- Holds a 275 °C wafer chuck in front of a die bonder's moving table, while a laser heats joints from below. Placement target: ±2 µm.
- Datum: the chuck's axis, level with the table's top; x to the rear, z up.
- Table: M6 threads at x 285 and 395, y ±58.
- Chuck, about 5 kg: underside at z 53, clear opening 150 mm. It stands on M12 x 1 levelling bushes at (-97, 0) and (95, ±70), with an M5 screw through each.
- Cable hanger: M4 screws at x 403, y 24 and 44. Earth lead: M4.
- Bond force: 15 N down at z 73, up to 70 mm from the axis.
- Heat reaching the arm: about 20 W, to be tested. Water: 0.4 l/min, through M5 fittings for 4 mm hose.
- Room: a fixed laser lens reaches z -11; a camera limits y to 130.
- Cleanroom, 12 a year.

I mill the arm from 25 mm aluminium tooling plate, which stays flat when much is cut away.

The foremost joint lies 355 mm ahead of the nearest table screws. As a plain 160 x 25 mm bar, the arm sinks 15 x 355³ / (3 x 70 000 x 208 000) = 15 µm; 20 mm plate would double that. Its tilt shifts the joint by about 4 µm. The opening adds to both, and the controller must correct them.

One kelvin lengthens 340 mm of aluminium by 7.8 µm. A 6 mm water channel therefore runs along both sides and the front of the opening, with an expander plug pressed into each of its three drilled mouths. Taking up 20 W warms the water by 0.7 K. The metal stays warmer still: so slow a flow is laminar and takes up some 400 to 700 W/m²K, so the channel's 0.0127 m² of wall needs 2 to 4 K. Over the whole 340 mm that is 16 to 31 µm of growth during warm-up, far beyond ±2 µm. A camera must therefore measure the substrate's place before each bond.

The 170 mm opening clears the chuck's by 10 mm all round. The arm is 220 mm wide there, leaving 25 mm of metal each side for the channels.

Each M12 x 1 thread is 10 mm deep with M5 below it, so the chuck's screw also locks its levelling bush.

The model, in CadQuery:

```python
"""Chuck arm. Water from the cooler runs round the opening and carries off the chuck's heat.

z = 0 is the arm's top face, 25 mm above the brief's datum; x and y are the brief's.
"""

import cadquery as cq

CLEAR = {2: 2.4, 2.5: 2.9, 3: 3.4, 4: 4.5, 5: 5.5, 6: 6.6, 8: 9, 16: 20}
COUNTERBORE, SINK = {3: 6.5, 4: 8, 5: 10, 6: 11, 8: 15}, {4: 5, 5: 5.5, 6: 7, 8: 10}

WORK_X = 380
CARRIAGE = 220
TOOL_SCREWS = [(-55, -58), (-55, 58), (55, -58), (55, 58)]
STAGE_X = 720
UPPER_LOOP = (63, 136)
HANGER_SCREWS = [(0, 24), (0, 44)]
ARM_T, ARM_REACH = 25, STAGE_X - WORK_X
ARM_SCREWS = [(ARM_REACH + x, y) for x, y in TOOL_SCREWS]
CHUCK_BORE = 150
CHUCK_SCREWS = [(-97, 0), (95, -70), (95, 70)]
JACK_THREAD = (12, 1)
JACK_HOLE_DEPTH = 10
CHUCK_ARM_NOSE, GALLERY_D, GALLERY_X, GALLERY_Y = -125, 6, (-114, 125), (-97, 97)
WATER_PORTS, ARM_EARTH = [(GALLERY_X[1], y) for y in GALLERY_Y], (165, -30)

half, nose, end = CARRIAGE / 2, CHUCK_ARM_NOSE, ARM_REACH + 75

part = (
    cq.Workplane("XY")
    .polyline([(nose, -half), (140, -half), (230, -80), (end, -80), (end, 80), (230, 80), (140, half), (nose, half)])
    .close()
    .extrude(-ARM_T)
    .edges("|Z")
    .edges(cq.selectors.BoxSelector((135, -half - 1, -ARM_T), (235, half + 1, 0)))
    .fillet(60)
    .edges("|Z and <X")
    .fillet(6)
    .edges("|Z and >X")
    .fillet(8)
)

part = (
    part.pushPoints([(0, 0)])
    .hole(CHUCK_BORE + 20)
    .pushPoints(ARM_SCREWS)
    .cboreHole(CLEAR[6], COUNTERBORE[6], SINK[6])
    .pushPoints([(ARM_REACH + UPPER_LOOP[0], y) for _, y in HANGER_SCREWS])
    .hole(4, 12)
    .pushPoints(CHUCK_SCREWS)
    .cboreHole(5, JACK_THREAD[0], JACK_HOLE_DEPTH)
    .pushPoints([ARM_EARTH])
    .hole(4, 12)
    .pushPoints(WATER_PORTS)
    .hole(5, ARM_T / 2 - 1)
)

side_galleries = (
    cq.Workplane("YZ", origin=(nose, 0, 0))
    .pushPoints([(y, -ARM_T / 2) for y in GALLERY_Y])
    .circle(GALLERY_D / 2)
    .extrude(GALLERY_X[1] + GALLERY_D - nose)
)
nose_gallery = (
    cq.Workplane("XZ", origin=(0, -half, 0))
    .center(GALLERY_X[0], -ARM_T / 2)
    .circle(GALLERY_D / 2)
    .extrude(-(half + GALLERY_Y[1] + GALLERY_D))
)

result = part.cut(side_galleries).cut(nose_gallery)
```
